A spray nozzle hangs well below a drone's arm, and its hose must reach it protected. This part joins nozzle and arm. Heights are from the floor of the nozzle's socket, upward.

- Nozzle socket: 15.06 mm bore, 9 mm deep, with an M3 lock screw at 4.5 mm.
- The nozzle's hose connector, 11.6 mm in diameter, stands up inside the part from the socket's floor.
- Upper socket: at least 15.06 mm bore, from 156 mm to a stop at 177 mm, with an M3 lock screw at 163 mm.
- Both screws come from the same side. Their tips must hold the part and set the nozzle's direction.
- An 8 mm hose runs through.
- Knock: 20 N on the nozzle, 88 mm below the datum.
- Wet with cleaner; 4,000 a year.

The sockets ask for 15 mm outside and the hose connector for more than 11.6 mm inside. A standard 15 × 1.5 mm tube has a 12 mm bore and fits both.

The knock bends it most at the mouth of the upper socket: 20 N × (156 + 88) mm = 4.9 N m. The tube's section modulus is 196 mm³, so the stress is 25 MPa, low for 6061-T6.

It is sawn to 177 mm, so that it meets both stops. Two 3.1 mm holes, at 4.5 and 163 mm, take the tips of the lock screws. They are drilled through one wall in the same jig setting, so they line up. The nozzle's direction then follows from the upper socket, with nothing to adjust. The drill leaves its burrs inside, where they would cut the hose and where tumbling hardly reaches, so an abrasive brush is run through the bore; tumbling then smooths the outside. Anodising protects against a cleaner between about pH 4 and 8.5; a strongly alkaline one would strip it and must not be used.

The part in OpenSCAD (millimetres):

```openscad
// Drop rod.

$fn = 96;

eps = 1;

PAD_Z = -33;
BRACKET_T = 4;
ROD_D = 15;
ROD_WALL = 1.5;
ROD_END_Z = -214;
ROD_L = PAD_Z - BRACKET_T - ROD_END_Z;
ROD_SCREW_ZS = [4.5, ROD_L - 14];
ROD_SCREW_D = 3.1;
ROD_SCREW_DEPTH = 3;

// A drilled hole through the wall on the -x side, at height z.
module hole(z) {
    translate([-ROD_D / 2 - eps, 0, z])
        rotate([0, 90, 0])
            cylinder(d = ROD_SCREW_D, h = ROD_SCREW_DEPTH + eps);
}

difference() {
    cylinder(d = ROD_D, h = ROD_L);
    translate([0, 0, -eps])
        cylinder(r = ROD_D / 2 - ROD_WALL, h = ROD_L + 2 * eps);
    for (z = ROD_SCREW_ZS)
        hole(z);
}
```
